- Right side of a removable deck that frames a cold plate and carries the control console.
- Datum, mm: centre x, front y, bench z.
- The deck slides on from the front, past finished insulation: x up to 215 below z 61, wider above.
- Front rail, ending at x 238.5: face y 0, radius 30, then a 10° slope up to y 32, z 82.
- Plate skirt: x 236.5, z 72 to 82; silicone fills the 2 mm beside it.
- Apron on top: underside z 84 from y 286, radius 31.5, a face leaning 10°, then z 114.5 from y 324. M4 screw from above at x 228, y 347.
- Base side below: seam at z 51, curving up at radius 68 to y 355. M4 screws from below at x 228, y 85 and 250.
- An appliance touches x 240.
- A hand may lean on this side with 100 N; earth path at most 0.1 ohm; 300 a year.

This plate meets a neighbour along nearly its whole outline, so laser cutting suits it: the rail's profile in front, the apron's underside above and the 68 mm curve of the base below all come from one cut. The material is 1.5 mm DC01, bent, welded to the front rail and powder coated. The contact lands stay masked so that the screws can earth the deck.

Two ledges turn 22 mm inward, which keeps the outside flat. The lower one is 240 mm long and rests on the base, so a hand's load passes straight down. It ends at x 218 and lies at z 51 to 52.5, so it slides beside the insulation and under its wider rim. The upper one, 17 mm long, holds the console.

All three screw holes are 5.4 mm, for M4 clinch nuts, because nobody can hold a loose nut in there once the deck is on.

Beside the plate the edge lies at z 77, which leaves the silicone a wall 5 mm high above the skirt's lower edge.

CAD program (FreeCAD, mm):

```python
"""Deck cheek right."""

import FreeCAD as App
import Part
from FreeCAD import Vector
from math import cos, radians, sin, tan

W = 480
T, CORNER_R = 1.5, 30
DECK_Z = 51
CHEEK_Z = 77
PLATE_Z = 82
SEAM_Z = 116
FACE_Y, LEAN = 323, 10  # the apron's face at z 116, and how many degrees it leans back
BAND = 32
BAND_R = 68
RAIL_Y, RAIL_Z, APRON_Y = 32, 77, 286
SEAM = 0.8
LEDGE = 22
LEDGE_X = 228
FRONT_LEDGE = (40, 280)
APRON_LEDGE = (337, 354)
CLINCH = {3: (4.2, 6.3, 1.5), 4: (5.4, 7.9, 2), 5: (6.4, 8.7, 2)}  # shank, body, height
SKIRT = 10
GAP = 2


def face_y(z, behind=0):
    return FACE_Y + (z - SEAM_Z) * tan(radians(LEAN)) + behind / cos(radians(LEAN))


UP = Vector(0, 0, 1)
DOWN = Vector(0, 0, -1)
LEFT = Vector(-1, 0, 0)
DECK_SCREWS = [Vector(LEDGE_X, y, DECK_Z - T) for y in (85, 250)]
APRON_SCREWS = [Vector(LEDGE_X, 347, SEAM_Z + T)]
APRON_Z, APRON_END = PLATE_Z + GAP + T, face_y(SEAM_Z, BAND - SEAM)
RAIL = [(RAIL_Y, PLATE_Z - SKIRT), (RAIL_Y, RAIL_Z + RAIL_Y * tan(radians(LEAN)), 2 * T), (0, RAIL_Z, CORNER_R), (0, DECK_Z)]
APRON = [(APRON_END, SEAM_Z), (FACE_Y, SEAM_Z, 2 * T), (face_y(APRON_Z), APRON_Z, CORNER_R), (APRON_Y, APRON_Z)]
BAND_CORNER = (face_y(DECK_Z, BAND), DECK_Z, BAND_R)


def outline(corners, origin, u_dir, v_dir):
    """A face through corners (u, v) or (u, v, radius)."""
    points = [origin + u_dir * c[0] + v_dir * c[1] for c in corners]
    bends = []
    for i, (corner, p) in enumerate(zip(corners, points)):
        if len(corner) < 3:
            bends.append((p, None, p))
            continue
        radius = corner[2]
        a = (points[i - 1] - p).normalize()
        b = (points[(i + 1) % len(points)] - p).normalize()
        half = a.getAngle(b) / 2
        middle = p + (a + b).normalize() * (radius / sin(half) - radius)
        bends.append((p + a * (radius / tan(half)), middle, p + b * (radius / tan(half))))
    edges = []
    for (start, middle, end), following in zip(bends, bends[1:] + bends[:1]):
        if middle is not None:
            edges.append(Part.Arc(start, middle, end).toShape())
        edges.append(Part.LineSegment(end, following[0]).toShape())
    return Part.Face(Part.Wire(edges))


def inset(corners, t=T):
    """The corners of a section's inner face."""
    ways = [Vector(b[0] - a[0], b[1] - a[1], 0).normalize() for a, b in zip(corners, corners[1:])]
    inner = []
    for corner, a, b in zip(corners, ways[:1] + ways, ways + ways[-1:]):
        p = Vector(corner[0], corner[1], 0) + UP.cross(a + b) * (t / (1 + a.dot(b)))
        inner.append((p.x, p.y, *[r - t if a.cross(b).z > 0 else r + t for r in corner[2:]]))
    return inner


def section(corners, origin, u_dir, v_dir, t=T):
    return outline(corners + inset(corners, t)[::-1], origin, u_dir, v_dir)


def flange(sheet, corner, out, up, length, reach, t=T):
    """Bends a relieved flange from the sheet; corner is the middle of the line where the outer faces meet."""
    along = out.cross(up)
    root = 3 * t
    relief = outline([(-root, 0), (0, 0), (0, t), (-root, t)], corner - along * (length / 2 + t), out, up)
    sheet = sheet.cut(relief.extrude(along * (length + 2 * t)))
    shape = section([(-root, 0), (0, 0, 2 * t), (0, reach)], corner - along * (length / 2), out, up, t)
    return sheet.fuse(shape.extrude(along * length)).removeSplitter()


def ledge(sheet, span, z, out):
    return flange(sheet, Vector(W / 2, sum(span) / 2, z), out, LEFT, span[1] - span[0], LEDGE)


def pierce(sheet, spots, d):
    return sheet.cut([Part.makeCylinder(d / 2, 12, spot - Vector(0, 0, 6)) for spot in spots])


top = SEAM_Z - T
cheek = outline(
    [BAND_CORNER, (face_y(top, BAND), top), *inset(APRON)[1:], (APRON_Y, CHEEK_Z), (RAIL_Y, CHEEK_Z), *RAIL[1:]],
    Vector(W / 2 - T, 0, 0), Vector(0, 1, 0), UP,
).extrude(Vector(T, 0, 0))
cheek = ledge(cheek, FRONT_LEDGE, DECK_Z, DOWN)
cheek = ledge(cheek, APRON_LEDGE, top, UP)
cheek = pierce(cheek, DECK_SCREWS + APRON_SCREWS, CLINCH[4][0])

result = cheek
Part.show(result)
```
